- Job: the fixed half of a ratchet that sets the spring tension in a tool balancer. A toothed wheel clicks over it clockwise, seen from the wheel, in 30° steps, and must not slip back.
- Heights count from the face that meets the shaft's retaining ring, towards the wheel.
- Shaft: an 11 mm journal turns in the part. Its ring reaches 8.6 mm from the axis and presses on face 0 with 47 N.
- Wheel: twelve saw teeth, 1.2 mm high, between radii 9.5 and 12.5 mm. Engaged, their tips stand at 3.7 mm and their roots at 4.9 mm. A spring holds them down with 47 N.
- Housing: an ABS tower, 33 mm across outside, carries the part and takes its torque.
- Loads: 3.8 N m of back torque, and at most 490 N sideways from the shaft.
- Dry, dusty halls, −10 to 50 °C; the teeth are greased.
- 20,000 a year.

Teeth that click under load and hold 3.8 N m call for hard steel. Pressed from powder, sintered and hardened, they need no cutting.

At 11 mm radius the torque gives a force of 3800 / 11 = 345 N. The steep flanks lean 3° so that the punch releases. That lean pushes the wheel up with 345 x tan 3° = 18 N, well under the spring's 47 N, so the teeth stay in even without friction. The ramps rise 1.2 mm over 3.6 mm, which lets the wheel climb clockwise.

Six ears, 1.5 mm proud of the 26 mm body, key the seat into the ABS moulded round it. Each takes 3800 / 13.75 / 6 = 46 N on 1.5 x 3.7 mm, about 8 MPa. The tower still has 2 mm of plastic outside them. With ears every 60° and teeth every 30°, the insert fits the mould in any of six positions.

The 11.2 mm bore is also the shaft's front bearing: 490 / (11 x 3.7) = 12 MPa.

The model, in build123d:

```python
"""Lock seat."""

from math import radians, tan
from build123d import *

BASE = (Align.CENTER, Align.CENTER, Align.MIN)
PLAY = 0.2
TEETH, TOOTH_H, TOOTH_BASE, TOOTH_LAND, TOOTH_RAKE, TOOTH_START = 12, 1.2, 4.2, 0.6, 3, 12
TEETH_R = 9.5
TEETH_OUT_R = 12.5
SEAT_R = 13
SEAT_T = 3.7
EARS, EAR_W, EAR_R = 6, 5, 14.5
JOURNAL_D = 11


def section(*corners, plane=Plane.XZ):
    """A closed outline through (u, v) corners; a third number rounds that corner."""
    with BuildSketch(plane) as outline:
        Polygon(*[c[:2] for c in corners], align=None)
        for u, v, r in (c for c in corners if len(c) == 3):
            fillet(outline.vertices().sort_by_distance((u, v))[0], r)
    return outline.sketch


def eared(z, angle=0):
    """The lock seat's outline."""
    with BuildSketch(Plane.XY.offset(z)) as outline:
        Circle(SEAT_R)
        with PolarLocations(SEAT_R - 1, EARS, angle):
            RectangleRounded(2 * (EAR_R - SEAT_R + 1), EAR_W, 0.6)
    return outline.sketch


def saw_teeth(z, start):
    """A ring of face teeth whose steep flanks look clockwise."""
    lean = TOOTH_H / 2 * tan(radians(TOOTH_RAKE))
    with BuildPart() as teeth:
        flank = section((-lean, z), (TOOTH_BASE, z), (TOOTH_LAND, z + TOOTH_H), (lean, z + TOOTH_H), plane=Plane.YZ.offset(TEETH_R))
        tooth = extrude(flank, TEETH_OUT_R - TEETH_R, mode=Mode.PRIVATE)
        with PolarLocations(0, TEETH, start):
            add(tooth)
        Cylinder(TEETH_OUT_R, z + TOOTH_H, align=BASE, mode=Mode.INTERSECT)
    return teeth.part


with BuildPart() as seat:
    extrude(eared(0), SEAT_T)
    add(saw_teeth(SEAT_T, -TOOTH_START))
    Hole((JOURNAL_D + PLAY) / 2)

result = seat.part
```
